In an electronic pipette a stepper motor turns a nut, and a screw that cannot turn slides through it to move the piston; the piston must stay where it stops with the current off. Measured from the top of the nylon carrier that the screw is fixed in, the M2 x 0.4 nut lies at 21 to 34 mm in the start position and the motor's underside at 18.5 mm, and screw and carrier then move up to 17 mm up and 2.5 mm down. The carrier has a through bore with a 2 mm mouth, 1.62 mm wide in its top 6 mm and wider below, the motor gives 1.5 N mm and so about 5.6 N of thrust either way, and 20,000 screws are needed a year for use in laboratory air.

The motor's nut settles the thread, M2 x 0.4. It also locks: its slope is 0.4 / (π x 1.74) = 0.07, well under a friction of 0.2, so the piston stays put without current.

The thread ends 35 mm above the carrier. It fills the whole nut at the start, and 2.5 mm lower about 11 of the nut's 13 mm are still engaged.

A 3 mm collar rests on the carrier. Without it the thrust could push the shank down the through bore. It presses on the nylon with 5.6 / 3.9 mm² = 1.4 MPa. It is 1 mm high, because only 18.5 - 17 = 1.5 mm is left below the motor at full lift.

Below the collar a 6 mm stub of 1.7 mm diameter is pressed into the bore, and its knurl takes the motor's torque.

Cold heading upsets the collar from 1.7 mm wire, and thread and knurl are rolled. Stainless 304 needs no plating on so fine a thread.

The model, in FreeCAD:

```python
"""Lead screw. Thread and knurl are drawn as plain cylinders; the knurl is rolled on the stub just below the collar, and the stub's lower end stays plain as a pilot."""

import FreeCAD as App
import Part
from FreeCAD import Vector

LEAD_D, PITCH, LEAD_L, STUB_L, COLLAR_D, COLLAR_H = 2, 0.4, 34, 6, 3, 1  # a half step of the motor, 1/40 turn, moves the 4 mm piston 0.01 mm, which is 0.13 µL
BLANK_D, LEAD_IN = 1.7, 0.2  # blank on which an M2 thread is rolled; chamfer at the screw's ends


def outline(*corners):
    """A closed outline."""
    points = [Vector(x, 0, z) for x, z in corners]
    return Part.Face(Part.makePolygon(points + points[:1]))


def threaded_end(size, foot):
    """Corners (r, z) of a rolled thread above a shoulder, with its run-out and point."""
    (d, pitch, long), blank = size, BLANK_D / 2
    return [(blank, foot), (blank, foot + pitch), (d / 2, foot + pitch), (d / 2, foot + long - 2 * LEAD_IN), (blank - LEAD_IN, foot + long), (0, foot + long)]


r = BLANK_D / 2
screw = outline((0, -STUB_L), (r - LEAD_IN, -STUB_L), (r, 2 * LEAD_IN - STUB_L), (r, 0), (COLLAR_D / 2, 0), (COLLAR_D / 2, COLLAR_H),
                *threaded_end((LEAD_D, PITCH, LEAD_L), COLLAR_H)).revolve(Vector(0, 0, 0), Vector(0, 0, 1), 360)

result = screw
Part.show(result)
```
